We need 4,000 guide rings a year for a small air piston, two on each. The piston is steel, 5.8 mm across, and slides in an aluminium bore of 6 mm, which anodising narrows to 5.985 mm. Each ring sits in a groove 4.4 mm across its floor and 1.6 mm wide, near the piston's end, and has to be put on over the full 5.8 mm. A pinion pushes the piston sideways, which loads one ring with up to 7 N while it slides about 6 mm each way. The steel must never touch the bore. At the end of the stroke part of the ring runs over a relief, and about 1 mm of its width stays supported. The air is dry, 0 to 60 °C, and the bore is greased.

Acetal slides well on anodised aluminium and is springy enough to go on over the piston. The ring is 5.93 mm outside, 4.4 inside and 1.5 wide.

Its radial gap to the anodised bore is 0.0275 mm, while the piston's is 0.0925 mm, so the ring always touches first. That gap depends on the wall, so I ream and turn the ring in one chucking; a moulded wall would not hold it closely enough.

A 1 mm split lets it open over the piston. Stretching it from 4.4 to 5.8 mm inside bends the 0.77 mm wall by about 3% on average, which acetal takes. Under 7 N, on 1 mm of supported width, the pressure is 7 / (5.93 × 1) = 1.2 MPa.

The part in CadQuery (millimetres):

```python
"""Wear ring."""

import cadquery as cq

BORE_D = 6
WEAR_GROOVE_W = 1.6
WEAR_GROOVE_D = 4.4
WEAR_D, WEAR_W, WEAR_SPLIT = BORE_D - 0.07, WEAR_GROOVE_W - 0.1, 1  # 0.055 of play in the anodised bore

ring = (
    cq.Workplane("XY")
    .circle(WEAR_D / 2)
    .circle(WEAR_GROOVE_D / 2)
    .extrude(WEAR_W / 2, both=True)
    .cut(cq.Workplane("XY").box(WEAR_SPLIT, WEAR_D, 2 * WEAR_W, centered=(True, False, True)))
)

result = ring
```
